Beginners push this guard onto one side of an opened quadcopter, by hand and without tools, to keep two propellers off walls and curtains; the same piece should serve left and right. Heights are from the ground and plan sizes from each motor's axis: the axes are 48.8 mm apart, the blades sweep a radius of 19.15 mm between 27 and 30 mm up, and each motor sits in a round pod of 3.8 mm radius, tapering 0.6° downward, whose wall is free from 12.1 to 16.2 mm, where a strap juts out. A lead duct 3.3 mm wide reaches 4.8 mm from each axis, pointing inboard and 21° toward the other motor. The craft is budgeted at 23 g, so every gram counts; 400,000 a year, moulded without slides.

A guard should give when it hits a wall and spring back, so I mould it in PP, which is also light. Two sleeves slide up over the feet until they meet the straps. Each is 3.8 mm high with a 0.8 mm wall, bored 7.8 mm with four crush ribs at 7.4 mm for grip, and shaped round the duct, so it can't turn.

From each sleeve two struts, 1.7 × 1.1 mm, run out below the blades and then bend up outside them. They carry a rail that rises outward at 25°, 1 mm thick measured upright and 0.9 mm across its faces, whose inner edge is 27.5 mm from the motor, 8.3 mm beyond the blade tips, and 32.5 mm above the ground. The rail is up to 3 mm wide beside the rotors and narrows to 1.5 mm in the waist between them, which saves mass. The guard is symmetric end to end, so turned half round it fits the other side, and one mould is enough.

The model, in build123d:

```python
"""Guard. One piece for both sides: turned half round, it fits the right.

Built in place on the opened craft's left side. The origin is the craft's middle, on the ground; +x points to the craft's left, and z is up.
The two motors' axes stand at x = 31.3, y = +-24.4, found from the pivots of their arms.
"""

import math
from build123d import *

PIVOT_X, PIVOT_Y = 16.6, 18.75
OPEN = 21  # an open arm's sweep from the cross direction
ARM = 15.7
POD_R = 3.8
POD_DRAFT = 0.6
DUCT_OUT, DUCT_W = 4.7, 3.1
STRAP_BOTTOM = 16.2
CRUSH = 0.1
SEAT_RIB_R = 0.4
SLEEVE_H, SLEEVE_WALL, SLEEVE_PLAY = 3.8, 0.8, 0.1  # the sleeve's height, its wall, and its play round the pod
RAIL_R, RAIL_Z, RAIL_T, RAIL_BANK = 27.5, 32.5, 1, 25  # the rail's inner edge, from the motor and the floor; it rises outward
WAIST_R, WAIST_W = 15, 1.5  # the hollow between its two lobes, and its width there
LOBE = [(-17, 2), (0, 2.6), (20, 3), (40, 2.7), (58, 1.8), (71, 0.8)]  # angle from the cross direction, width
STRUT_ANGLES, STRUT_W, STRUT_T = (-14, 61), 1.7, 1.1
STRUT_KNEE, STRUT_BEND = (22.3, 21.3), 6  # its knee's radius from the motor and height, and the bend there
UP = (Align.CENTER, Align.CENTER, Align.MIN)
DOWN = (Align.CENTER, Align.CENTER, Align.MAX)


def tan(angle):
    return math.tan(math.radians(angle))


def polar(r, angle):
    return Vector(r, 0).rotate(Axis.Z, angle)


def level(z):
    return Plane.XY.offset(z)


OPEN_MOTOR = Vector(PIVOT_X, PIVOT_Y) + polar(ARM, OPEN)
SLEEVE_TOP = STRAP_BOTTOM
STRUT_ROOT = (POD_R, SLEEVE_TOP - STRUT_T)
WAIST_ANGLE = math.degrees(math.asin(OPEN_MOTOR.Y / (RAIL_R + WAIST_R)))
WAIST_AXIS = Axis(OPEN_MOTOR + polar(RAIL_R + WAIST_R, -WAIST_ANGLE), (0, 0, 1))


def rail_section(angle, wide):
    with BuildSketch(Plane(OPEN_MOTOR, polar(1, angle), polar(1, angle - 90))) as section:
        Polygon(*[(RAIL_R + out, RAIL_Z + out * tan(RAIL_BANK) + way * RAIL_T / 2) for out, way in ((0, -1), (wide, -1), (wide, 1), (0, 1))], align=None)
    return section.sketch


with BuildPart() as sleeve:  # round the pod and its duct, with four crush ribs
    with BuildSketch(level(SLEEVE_TOP)) as seat:
        Circle(POD_R + SLEEVE_PLAY)
        RectangleRounded(DUCT_OUT + 0.1 + SLEEVE_PLAY, DUCT_W + 0.2 + 2 * SLEEVE_PLAY, 0.6, align=(Align.MAX, Align.CENTER))
    bore = extrude(amount=-SLEEVE_H, taper=POD_DRAFT, mode=Mode.PRIVATE)
    extrude(offset(seat.sketch, SLEEVE_WALL, mode=Mode.PRIVATE), amount=-SLEEVE_H, taper=POD_DRAFT)
with BuildPart() as rib:
    with Locations((POD_R - CRUSH + SEAT_RIB_R, 0, SLEEVE_TOP - 0.8)):
        Cylinder(SEAT_RIB_R, SLEEVE_H - 0.8, align=DOWN)
        Cone(SEAT_RIB_R, SEAT_RIB_R / 3, 0.8, align=UP)
with BuildPart() as strut:
    with BuildSketch(Plane.XZ):
        with BuildLine():
            FilletPolyline(STRUT_ROOT, STRUT_KNEE, (RAIL_R + STRUT_T, RAIL_Z + 1.5 * RAIL_T), radius=STRUT_BEND)
        trace(line_width=STRUT_T)
    extrude(amount=STRUT_W / 2, both=True)
    split(bisect_by=Plane((RAIL_R, 0, RAIL_Z), z_dir=(-tan(RAIL_BANK), 0, 1)), keep=Keep.BOTTOM)
with BuildPart() as guard:
    loft([rail_section(angle, wide) for angle, wide in ((-WAIST_ANGLE, WAIST_W), *LOBE)])
    revolve(rail_section(-WAIST_ANGLE, WAIST_W), WAIST_AXIS, WAIST_ANGLE)
    with Locations(OPEN_MOTOR):
        add([strut.part.rotate(Axis.Z, angle) for angle in STRUT_ANGLES])
        add(sleeve.part.rotate(Axis.Z, OPEN))
        add(bore.rotate(Axis.Z, OPEN), mode=Mode.SUBTRACT)
        add([rib.part.rotate(Axis.Z, OPEN + angle) for angle in (45, 135, 225, 315)])
    mirror(about=Plane.XZ)

result = guard.part
```
